Eight disposable tips must be pushed off a pipette's nozzles by a part that moves 8 mm down and back. Heights count from the nozzle ends. The nozzles stand in a row at 9 mm pitch and measure 5.4 mm across at 9 mm up, 6.2 mm at 25 mm and 6.8 mm at 57 mm. Seated tips have their 7 mm rims at 7 mm; each holds with up to 16 N and is free within 1 mm. Two 4.9 mm steel rods drive the part, with 107 N to spare for the tips. They end at 16 mm, 18 mm either side of the row's centre and 8 mm to opposite sides of its plane, and have M2.5 threads and flats 4 mm apart over the last 4 mm. A fixed housing begins at 44 mm, 80 x 33 mm outside and 76 x 29 mm inside, and the gap to it must stay covered. The part is removed often for cleaning.

Eight tips at 16 N make 128 N, more than the 107 N available, so they can't all go at once. I step the face back 0.7 mm from pair to pair toward the middle. A tip is free within 1 mm, so at most two pairs hold at once, and the load falls to 64 N.

The 6.1 mm holes clear the nozzle and leave 0.45 mm of each rim to push on. They widen inward, where the nozzle thickens. The floor follows the steps and stays 2.5 mm thick.

The part is a sleeve moulded in PC-ABS along the nozzles, with 0.6° of draft. An 11 mm skirt slides inside the housing, and 2.5 mm of it is still covered at full travel.

Two sockets, 4.2 mm wide, hold the rods' flats, so the two screws can be turned from below. The sockets leave the rods some float, so the sleeve doesn't force them out of line.

The part in FreeCAD (millimetres):

```python
"""Ejector.

Z runs up from its lower face, which rests 9 mm above the nozzle ends; X runs along the row.
Names that end in _X are heights above the nozzle ends. The cover is the fixed housing.
"""

from math import radians, tan

import FreeCAD as App
import Part
from FreeCAD import Vector

PITCH = 9  # pitch 9, for 96-well plates
ROW = [(k - 3.5) * PITCH for k in range(8)]
THICK = 33
EJECTOR_X = 9
COVER_X = 44
COVER_W, COVER_R = 80, 6
END_R = 1
WALL = 2
FINE_DRAFT = 0.6
ROOT_R = 0.5  # inside corners
M25_FLOAT = 3.2  # for a screw that is tightened once its piece has found its place
ROD_Y, ROD_Z = 2 * PITCH, 8
RODS = [(s * ROD_Y, s * ROD_Z) for s in (1, -1)]  # on a diagonal, so that the pair acts on the axis
ROD_X = 16
FLATS_AF = 4
EJECTOR_STEP, EJECTOR_GAP = 0.8, 0.5
EJECTOR_L = COVER_X - EJECTOR_GAP - EJECTOR_X
EJECTOR_FLOOR, EJECTOR_BORE, EJECTOR_FLARE = 2.5, 6.1, 5  # the bore is under a tip's collar, and widens inward
STAGGER, STAGGER_W = 0.7, 8.4  # the face steps back from pair to pair, so that the tips come off two at a time
SOCKET_L, SOCKET_W, SOCKET_DEEP, SOCKET_WALL = 5.6, FLATS_AF + 0.2, 3.5, 1.2  # the rods float in these, and keep their own pitch
RECESS_D, RECESS_DEEP = 5.6, 1.5  # for button heads
SKIRT_L, SKIRT_PLAY, SKIRT_T = 11, 0.5, 1.2


def lean(height, angle):
    return height * tan(radians(angle))


def holes(places, d, z0, z1):
    return [Part.makeCylinder(d / 2, z1 - z0, Vector(x, y, z0)) for x, y in places]


def outline(width, height, radius, z, x=0, y=0):
    """A rectangle with round corners, at the level z."""
    dx, dy = width / 2 - radius, height / 2 - radius
    corners = [(dx, dy), (-dx, dy), (-dx, -dy), (dx, -dy)]
    arcs = [
        Part.makeCircle(radius, Vector(x + cx, y + cy, z), Vector(0, 0, 1), 90 * i, 90 * (i + 1))
        for i, (cx, cy) in enumerate(corners)
    ]
    edges = []
    for i, arc in enumerate(arcs):
        following = arcs[(i + 1) % 4]
        edges += [arc, Part.makeLine(arc.Vertexes[-1].Point, following.Vertexes[0].Point)]
    return Part.Wire(edges)


def field(sizes, z0, z1, play=0, radius=1):
    """A pad or bay on the middle line: (length, width), so much larger all round."""
    length, width = sizes
    plan = Part.Face(outline(length + 2 * play, width + 2 * play, radius, z0))
    return plan.extrude(Vector(0, 0, z1 - z0))


def edges_at(piece, level):
    return [e for e in piece.Edges if abs(e.CenterOfMass.z - level) < 0.01]


def drafted(width, height, radius, z0, z1, angle, x=0, y=0):
    """A block of that section at the level z0, which narrows toward z1."""
    inset = lean(abs(z1 - z0), angle)
    base = outline(width, height, radius, z0, x, y)
    end = outline(width - 2 * inset, height - 2 * inset, radius - inset, z1, x, y)
    return Part.makeLoft([base, end], True, True)


def sleeve(inset, z0, z1):
    """A length of the cover's section, so much smaller all round."""
    return drafted(COVER_W - 2 * inset, THICK - 2 * inset, COVER_R - inset, z0, z1, FINE_DRAFT)


mouth, seat = EJECTOR_L + SKIRT_L, ROD_X - EJECTOR_X

body = sleeve(EJECTOR_STEP, EJECTOR_L, 0)
body = body.makeFillet(END_R, edges_at(body, 0))
skirt = sleeve(WALL + SKIRT_PLAY, EJECTOR_L, mouth)  # the skirt slides in the cover
cavity = sleeve(WALL + SKIRT_PLAY + SKIRT_T, mouth, EJECTOR_FLOOR)
cavity = cavity.makeFillet(ROOT_R, edges_at(cavity, EJECTOR_FLOOR))
ejector = body.fuse(skirt).cut(cavity)

for k in range(1, 4):  # the floor follows the steps of the face
    half, depth = (4 - k) * PITCH, k * STAGGER
    ejector = ejector.fuse(field((2 * half, STAGGER_W), EJECTOR_FLOOR, EJECTOR_FLOOR + depth, play=1))
    ejector = ejector.cut(field((2 * half, STAGGER_W), 0, depth)).removeSplitter()

for k in range(4):
    for x in (ROW[k], -ROW[k]):
        ejector = ejector.cut(Part.makeCone(
            EJECTOR_BORE / 2,
            EJECTOR_BORE / 2 + lean(2 * EJECTOR_FLOOR, EJECTOR_FLARE),
            2 * EJECTOR_FLOOR,
            Vector(x, 0, k * STAGGER),
        ))

for x, y in RODS:
    ejector = ejector.fuse(drafted(
        SOCKET_L + 2 * SOCKET_WALL, SOCKET_W + 2 * SOCKET_WALL, SOCKET_WALL,
        EJECTOR_FLOOR, seat + SOCKET_DEEP, FINE_DRAFT, x, y,
    ))
    ejector = ejector.cut(drafted(SOCKET_L, SOCKET_W, ROOT_R, seat + SOCKET_DEEP, seat, FINE_DRAFT, x, y))

for hole in holes(RODS, M25_FLOAT, 0, seat) + holes(RODS, RECESS_D, 0, RECESS_DEEP):
    ejector = ejector.cut(hole)

result = ejector.removeSplitter()
Part.show(result)
```
